The robot has two cartoon eyes whose pupils should wander as it drives. Design the moving pupil.

It lives in a closed round room between a pale flat card, 13.4 mm across, and a clear plastic window. The room is about 13.5 mm across and 2.0 mm high, with a 0.8 mm radius where the window meets its wall. The eye stands nearly upright, leaning forward by 7°.

The pupil must slide freely under its own weight, never turn over or wedge, and read as dark from across a table. Nothing loads it but shaking and a parcel drop. The room is welded shut, so the piece cannot be reached later. Each robot needs two, which makes 40,000 a year.

A plain black disc is enough. I cut it from 0.4 mm PET film, which is coloured right through, so there is no print to rub off against the card or the window.

At 8.6 mm across it covers (8.6 / 13.4)² = 41% of the card and still has nearly 5 mm to wander. It cannot turn over, because the room is only 2.0 mm high. The film takes 0.4 mm of that height and leaves 1.6 mm free, so the disc does not bind when it leans.

Die cutting gives a finished edge in one stroke, and the disc has no right or wrong side at assembly.

The part in build123d (millimetres):

```python
"""Pupil."""

from build123d import *

draft_angle = 0.6
eye_film = 0.4
pupil_d = 8.6


def drafted(outline, z0, z1, taper=draft_angle, mode=Mode.ADD, blend=0):
    """Extrudes an outline from z0 to z1, up or down; its sides lean in by the draft on the way. blend rounds the narrow end's rim."""
    bodies = [Solid.extrude(face.moved(Location((0, 0, z0))), (0, 0, z1 - z0)) for face in outline.faces()]
    if taper:
        foot = Plane((0, 0, z0), z_dir=(0, 0, z1 - z0))
        bodies = [body.draft([f for f in body.faces() if abs(f.normal_at().Z) < 0.5], foot, taper) for body in bodies]
    if blend:
        bodies = [body.fillet(blend, body.edges().group_by(Axis.Z)[-((z1 - z0) * taper > 0)]) for body in bodies]
    add(bodies, mode=mode)


def boss(places, d, z0, z1, taper=draft_angle, mode=Mode.ADD):
    """Drafted round bosses, or cored holes, of diameter d at z0."""
    with BuildSketch() as outline:
        with Locations(*places):
            Circle(d / 2)
    drafted(outline.sketch, z0, z1, taper, mode)


with BuildPart() as part:
    boss([(0, 0)], pupil_d, 0, eye_film, taper=0)

result = part.part
```
